- Presses a friction lining against a gear, so that a knock on a camera head makes the gear slip and spares its motor.
- Shaft: 16.96 mm in diameter with one flat, 7.5 mm from the axis. The part must turn with it and still slide along it as the lining wears.
- On one side a wave spring, 18 mm inside and 24 mm outside, pushes with 210 N.
- On the other side lies a loose phenolic lining, 17.2 x 25 x 0.5 mm, with a friction of 0.3.
- Room: 36 mm in diameter, 4 mm along the shaft.
- Dry nitrogen, slow turning, rare slips.
- 200 a year.

The lining's mean radius is 10.55 mm, so it passes 210 × 0.3 × 10.55 = 665 N mm, or 0.67 N m. The plate has to carry that into the shaft.

A D-shaped hole does it without a key. Its flat lies 7.52 mm from the axis, 0.02 mm clear of the shaft's, so the plate slides but hardly rocks. The flat is about 8 mm wide; at its edge, 4 mm out, the force is 665 / 4 = 166 N.

The disc is 25 mm across, the lining's own size, so the whole lining is pressed. With 3 mm of thickness it bridges between the spring's few wave crests and spreads their force. It is turned from 303 stainless, which cuts freely and does not rust, and faced on both sides. The hole with its flat is then wire-cut. A milling cutter would leave metal in the flat's two corners, 0.11 mm at 6 mm in diameter and still 0.03 mm at 2 mm, and the shaft's edges have only 0.02 mm of room there.

CAD program (CadQuery, mm):

```python
"""Clutch plate. Slides on the spindle's flat and presses the lining on the roll gear."""

import cadquery as cq

SLIP = 0.04  # off the shaft where a hub or spigot slides on
ROLL_TAIL_BEARING = (17, 26, 5)
ROLL_CLUTCH_D = 25
CLUTCH_PLATE_T = 3
SPINDLE_FLAT = 7.5


def d_bore(d, height, start, end):
    """Hole along z with a flat on its +x side."""
    hole = cq.Workplane("XY", origin=(0, 0, start)).circle(d / 2).extrude(end - start)
    flat = (
        cq.Workplane("XY", origin=(0, 0, start))
        .center(height + d / 2, 0)
        .rect(d, d)
        .extrude(end - start)
    )
    return hole.cut(flat)


plate = (
    cq.Workplane("XY")
    .circle(ROLL_CLUTCH_D / 2)
    .extrude(CLUTCH_PLATE_T)
    .cut(d_bore(ROLL_TAIL_BEARING[0], SPINDLE_FLAT + SLIP / 2, 0, CLUTCH_PLATE_T))
)

result = plate
```
